A vacuum drying chamber, 300 wide and 275 high inside with corners of radius 25, needs its rear end closed. Datum: the chamber's axis; x toward the pipes, z up, seen from behind (mm).
- The chamber's walls, 2.5 thick, end against it all round.
- Outside pressure 0.101 MPa with vacuum within. Two upright channel ribs, 32 wide, support it from outside at x = −55 and 55.
- Leak-tight passages: a probe boss with a 14 mm spigot at (0, 110), a 10 mm tube at (110, −35) and a 6 mm tube at (110, −100).
- A bracket on two M4 studs at x = −18 and 18, z = −120 carries about 130 N of the chamber's weight.
- Walls reach an estimated 265 °C. Water and solvent vapour touch the inside, which must wipe clean without paint or plating.
- 2,000 a year.

Air presses on this wall with 0.101 × 300 × 275 = 8.3 kN. Vapour, heat and the ban on coatings point to stainless 304, the passivated metal being its own surface. At 265 °C it keeps a proof stress of about 115 MPa.

The ribs turn one large panel into strips. The widest runs from a rib's outer edge at 71 mm to the wall at 150, so 79 mm. With 3 mm sheet it sees 0.101 × 79² / (2 × 3²) = 35 MPa. Without ribs the same sheet would reach about 0.34 × 0.101 × 275² / 3² = 290 MPa and yield.

So the back is a flat laser-cut plate with no bends. It measures 305 × 280 with corners of 27.5, flush with the outside of the walls, and covers their ends. The seam can then be welded from inside, leaving no crevice open to the vapour.

The three holes are 0.2 mm larger than boss and tubes, which slip in and are welded.

The part in FreeCAD (millimetres):

```python
"""Chamber back, drawn lying flat about the chamber's axis: x as in the brief, y is the brief's z, and z points rearward from the inner face."""

import FreeCAD as App
import Part
from FreeCAD import Vector

HEIGHT = 430
FOOT_H = 32
MID_X, MID_Z = 231, FOOT_H + HEIGHT / 2  # the chamber's axis in the oven, where STUB_X, VACUUM_Z and VENT_Z are measured too
ROOM_W = 300
ROOM_H = 275
ROOM_R = 25
WALL, BACK_T = 2.5, 3
STUB_X = MID_X + 110
PROBE_UP = 110
VACUUM_Z = 212
VENT_Z = 147
MAIN_D = 10
BRANCH_D = 6


def plate(width, height, t, r=0, holes=()):
    """Flat blank on z = 0; holes are (diameter, places)."""
    blank = Part.makeBox(width, height, t, Vector(-width / 2, -height / 2, 0))
    if r:
        corners = [e for e in blank.Edges if e.BoundBox.ZLength > t / 2]
        blank = blank.makeFillet(r, corners)
    for d, places in holes:
        for x, y in places:
            blank = blank.cut(Part.makeCylinder(d / 2, t + 2, Vector(x, y, -1)))
    return blank


def round_room(grow):
    """Width, height and corner radius of an outline that lies so far outside the chamber's inner face."""
    return ROOM_W + 2 * grow, ROOM_H + 2 * grow, ROOM_R + grow


holes = [(14.2, [(0, PROBE_UP)]), *[(d + 0.2, [(STUB_X - MID_X, z - MID_Z)]) for d, z in ((MAIN_D, VACUUM_Z), (BRANCH_D, VENT_Z))]]
width, height, r = round_room(WALL)

result = plate(width, height, BACK_T, r, holes)
Part.show(result)
```
